Passers-by read a valve's position from a coloured shell that turns 90 degrees under a clear dome; this part must hide two opposite quarters of it and show the other two. The shell is a ball of 25.6 mm radius, centred 2 mm below the box cover's flat top, and must turn freely. The dome's inside is a ball of 27.7 mm radius about the same centre. The cover has two pockets for locating, 1.5 mm deep and 6.2 mm wide, between radii of 26.1 and 27.6 mm, on the line along the pipe; the open quarters face across the pipe. No load acts on it, but it sits in daylight at -10 to 50 °C. Quantity: 6,000 a year.

Only 2.1 mm lies between the turning shell and the dome, so the mask is a thin cap of the same ball: 27.5 mm outside radius and 1.2 mm thick. That leaves 0.7 mm to the moving shell and 0.2 mm to the dome, which holds the mask down without any screws.

Two opposite windows open nearly a quarter each. They start 2 mm above the cover, so a closed ring remains at the foot, and stop about 2 mm short of the axis, so a bridge joins the two halves over the top. Without ring and bridge the mask would be two loose pieces.

Two tabs, 6 mm wide and 1.3 mm long, drop into the cover's pockets and stop it turning with the shell.

Black ABS hides the colours behind it. The window edges lean so that the moulding leaves a plain two-part mould.

The model, in CadQuery:

```python
"""Window mask. The origin is on the shell's axis, 49 mm below the cover's flat top; Z points up and Y along the pipe."""

import math

import cadquery as cq

COVER_TOP = 49
DOME_R = 29.5
DOME_CENTRE = COVER_TOP - 2
MASK_R = 27.5
MASK_WALL = 1.2
MASK_TAB = (6, 1.5)
WINDOW_SILL, WINDOW_APEX = 2, 2.5
WINDOW_TAPER = 1


def level(z):
    return cq.Workplane("XY", origin=(0, 0, z))


def window_outline(grow=0):
    """The window's triangle, with each side moved outward by grow."""
    half_width = DOME_R + WINDOW_APEX
    tip = WINDOW_APEX - grow * math.hypot(DOME_R, half_width) / half_width
    end = WINDOW_APEX + DOME_R + grow
    y = (end - tip) * half_width / DOME_R
    return [(tip, 0), (end, -y), (end, y)]


def mask_tabs():
    return (
        level(COVER_TOP)
        .circle(MASK_R - 0.1)
        .circle(MASK_R - MASK_WALL)
        .extrude(0.2 - MASK_TAB[1])
        .intersect(level(COVER_TOP).box(MASK_TAB[0], 3 * MASK_R, 2 * MASK_TAB[1]))
    )


# The part of a hollow sphere about the dome's centre that lies above the cover
cupola = (
    level(DOME_CENTRE)
    .sphere(MASK_R)
    .cut(level(DOME_CENTRE).sphere(MASK_R - MASK_WALL))
    .intersect(
        level(COVER_TOP).box(3 * MASK_R, 3 * MASK_R, 2 * MASK_R, centered=(True, True, False))
    )
)

window = (
    level(COVER_TOP + WINDOW_SILL)
    .polyline(window_outline())
    .close()
    .workplane(offset=DOME_R)
    .polyline(window_outline(DOME_R * math.tan(math.radians(WINDOW_TAPER))))
    .close()
    .loft(ruled=True, combine=False)
)

# two opposite quarters are open
result = (
    cupola.cut(window)
    .cut(window.rotate((0, 0, 0), (0, 0, 1), 180))
    .union(mask_tabs())
)
```
